Two posts limit the tilt of an antenna arm if its switches fail. Each stands on the outer face of an aluminium side plate, our datum, over an M8 thread 14.5 mm deep. That thread is 55 mm from the tilt axis.

A swinging steel finger strikes sideways, between 11 and 21 mm above the plate, with up to 2.9 kN when the motor stalls. A bought polyurethane sleeve takes the blow: 13.6 mm bore, 20 mm outside, 14 mm long. It must cover the finger's full width.

A bearing cap, 5 mm thick, comes within 11 mm of the post's centre. The worm wheel turns over the post from 37 mm up, so everything, fastener included, stays below that. The worn sleeve should be replaceable. Indoors. The firm needs 80 posts a year.

The finger's band sets the heights. A foot 20 mm across and 9 mm high lifts the sleeve, which then covers 9 to 23 mm, 2 mm more than the finger at each edge. The foot's 10 mm radius passes the bearing cap with 1 mm to spare.

Above the foot the post is 14 mm thick, so the 13.6 mm sleeve grips it and still pulls off for a change, over the screw's 13 mm head, once the worm wheel is off: the wheel leaves only 6 mm above that head, and the sleeve is 14 mm long. A 9 mm hole runs through for an M8 × 35 screw. It reaches 12 mm into the plate, and its head ends at 31 mm, under the wheel.

The blow acts 7 mm above the step: 2.9 kN × 7 mm = 20 N·m, which is 91 MPa in the 14 mm section with its hole. Plain C45 bears that without hardening. Being round, the post needs no set angle and comes off the lathe complete.

CAD program (FreeCAD, mm):

```python
"""Stop post."""

import FreeCAD as App
import Part
from FreeCAD import Vector

CLEAR = {2: 2.4, 3: 3.4, 4: 4.5, 5: 5.5, 6: 6.6, 8: 9}
lead_in = 0.5
buffer_l = 14
stop_post_d, stop_post_l = 14, 23
stop_post_outside = [(20, 0, stop_post_l - buffer_l), (stop_post_d, stop_post_l - buffer_l, stop_post_l)]
stop_post_inside = [(CLEAR[8], 0, stop_post_l)]


def profile(steps, inside=False):
    """(radius, z) along a turned face given as (diameter, from, to), every outer corner chamfered."""
    way, points = -1 if inside else 1, []
    for k, (d, z0, z1) in enumerate(steps):
        drops = [way * (d - steps[j][0]) / 2 if 0 <= j < len(steps) else 2 * lead_in for j in (k - 1, k + 1)]
        a, b = [min(lead_in, drop / 2, (z1 - z0) / 3) if drop > 0 else 0 for drop in drops]
        points += [(d / 2 - way * a, z0), (d / 2, z0 + a)] if a else [(d / 2, z0)]
        points += [(d / 2, z1 - b), (d / 2 - way * b, z1)] if b else [(d / 2, z1)]
    return points


def half_section(outside, inside):
    points = [Vector(r, 0, z) for r, z in profile(outside) + profile(inside, True)[::-1]]
    return Part.Face(Part.makePolygon(points + points[:1]))


outside = stop_post_outside
inside = stop_post_inside

part = half_section(outside, inside).revolve(Vector(0, 0, 0), Vector(0, 0, 1), 360)

result = Part.makeSolid(part.Shells[0])
Part.show(result)
```
